The microphone of a hand-held toy listens through a 1 mm hole in the top of the head. It needs a mount that keeps out the sounds of handling and lets in only what comes through the hole.

The microphone is a can of 4 mm diameter and 1.5 mm height, 0.2 g, with its leads at the back. The head's inner face is hollow, with a radius of 33.3 mm; take the hole's mouth there as the datum. Two ribs hang from it, one on each side, with their faces 3.1 mm from the hole's centre. The toy also holds a speaker and a vibration motor, and it gets dropped from tables. The microphone goes into its mount on the bench, before both go into the head. 10,000 a year are needed.

Sound that travels through the housing is the problem, so the microphone should touch only something soft. The mount is a plain boot pressed in EPDM rubber.

It is 6.2 mm in diameter, the distance between the ribs, which centre it under the hole from side to side. It is 3 mm high. The microphone fills a seat in the inner half, and the other 1.5 mm of rubber lies between the can and the head.

The seat is 3.76 mm across for a 4 mm can. This 6% stretch holds the can and seals its rim, so no glue is needed there; a chamfer helps it in. The boot itself is bonded to the head, which closes the path round its face.

A 1.6 mm hole leads from the housing's 1 mm hole to the can. It is wider by 0.3 mm all round, so a slightly shifted boot doesn't cover the opening. The ribs don't stop the boot from front to back, so a jig has to keep it within that 0.3 mm while the bond sets.

The part in CadQuery (millimetres):

```python
"""Microphone boot. The origin is the middle of the face that is bonded to the head, at the hole's mouth; Z points into the head, so the boot is drawn upside down."""

import cadquery as cq

LEAD_IN = 0.3
MIC_D, MIC_T, BOOT_D, BOOT_H, BOOT_GRIP = 4, 1.5, 6.2, 3, 0.94


def lead_in(body):
    """The chamfer at the mouth of a hole."""
    return body.faces(">Z").edges(cq.selectors.RadiusNthSelector(0)).chamfer(LEAD_IN)


def make_microphone_boot():
    boot = (
        cq.Workplane("XY")
        .circle(BOOT_D / 2)
        .extrude(BOOT_H)
        .faces("<Z")
        .edges()
        .chamfer(LEAD_IN)
        .faces(">Z")
        .workplane(origin=(0, 0, BOOT_H))
        .cboreHole(2 * 0.8, BOOT_GRIP * MIC_D, MIC_T)
    )
    return lead_in(boot)


result = make_microphone_boot()
```
